Two thin steel cover sheets slide under a pre-aligner's top plate, and a track along each side must carry, guide and stop them. Taking the slot's centre line and the plate's underside as datum, the lower sheet's ears are 107 mm wide, 77 long and 1 thick with their underside 3 mm down, the upper's are 115 wide and 117 long with theirs 1.5 mm down, and from a common front end they sweep 157 and 165.5 mm. A shield passes 4 to 6 mm down, out to 48 mm from the centre line, and hoses cross 10 mm down; each sheet weighs about 1 N, no dust or static charge may reach the wafer above, and 600 tracks are needed a year.

The sheets slide dry, so the track is acetal, in a static-dissipative grade. At 600 a year it is milled from one side on a carrier that is then faced off.

It is a bar 17 x 180 x 6 mm whose inner face stands 50 mm from the centre line, 2 mm outside the shield. Two steps, 3 and 1.5 mm below the top plate, give each sheet its own ledge. Their walls leave 0.5 mm play beside the ears, which rest on about 3.5 mm of ledge.

Both steps are 168 mm long, 2.5 more than the longer sweep, and their closed ends are the stops. Three 3.4 mm holes run through the full-height outer wall, clear of the sheets. The bar is symmetrical end to end, so the same piece turned round serves the other side.

The model, in build123d:

```python
"""Leaf track. Hangs under the top plate, with a step for each leaf; the steps' ends stop them. z = 162 is the top plate's underside, and x = 0 the slot's centre line."""

from build123d import *

UP = (0, 0, 1)
DOWN = (0, 0, -1)
RIGHT = (1, 0, 0)
FRONT = (0, -1, 0)
BACK = (0, 1, 0)
CUT = Mode.SUBTRACT
CASE_H = 165
TOP_T = 3
WALL_TOP = CASE_H - TOP_T
THREAD = {2.5: (0.45, 2.9, 5, 5.6), 3: (0.5, 3.4, 6.2, 6.72), 4: (0.7, 4.5, 8, 8.96)}
LEAF_T = 1
LEAF_R = 2
LEAF_PLAY = 0.5
LEAF_ZS = [WALL_TOP - n * (LEAF_T + LEAF_PLAY) for n in (2, 1)]
LEAF_EARS = ((107, 77), (115, 117))
TRACK_XS, TRACK_L, TRACK_H, TRACK_RUN = (50, 67), 180, 6, 168


def row(count, pitch, middle=0):
    return [middle + (k - (count - 1) / 2) * pitch for k in range(count)]


def pair(pitch, middle=0):
    return row(2, pitch, middle)


def grid(us, vs):
    return [(u, v) for u in us for v in vs]


def at_z(points, z):
    return [(x, y, z) for x, y in points]


TRACK_HOLES = grid([62.5], row(3, 75))


def facing(point, way):
    return Plane(point, x_dir=BACK if way[0] else RIGHT, z_dir=way)


def block(xs, ys, zs, mode=Mode.ADD, radius=0, along=UP):
    """A rectangle extruded between limits, its corners rounded as seen along an axis."""
    dx, dy, dz = (abs(high - low) for low, high in (xs, ys, zs))
    wide, high, deep = {UP: (dx, dy, dz), RIGHT: (dy, dz, dx), FRONT: (dx, dz, dy)}[along]
    with BuildSketch(facing([sum(limits) / 2 for limits in (xs, ys, zs)], along)) as outline:
        RectangleRounded(wide, high, radius) if radius else Rectangle(wide, high)
    extrude(outline.sketch, deep / 2, both=True, mode=mode)


def pad(size, zs, at=(0, 0), radius=0, mode=Mode.ADD):
    block(pair(size[0], at[0]), pair(size[1], at[1]), zs, mode, radius)


def rods(points, way, d, length, mode=Mode.ADD):
    with Locations(*[facing(point, way) for point in points]):
        Cylinder(d / 2, length, align=(Align.CENTER, Align.CENTER, Align.MIN), mode=mode)


def drilled(points, way, d, deep):
    rods(points, way, d, deep, CUT)


def cleared(points, way, size, deep):
    drilled(points, way, THREAD[size][1], deep)


with BuildPart() as track:
    block(TRACK_XS, pair(TRACK_L), (WALL_TOP - TRACK_H, WALL_TOP), radius=2)
    for (wide, _), z in zip(LEAF_EARS, LEAF_ZS):
        pad((wide + 2 * LEAF_PLAY, TRACK_RUN), (z, WALL_TOP), radius=LEAF_R + 0.2, mode=CUT)
    cleared(at_z(TRACK_HOLES, WALL_TOP), DOWN, 3, TRACK_H)

result = track.part
```
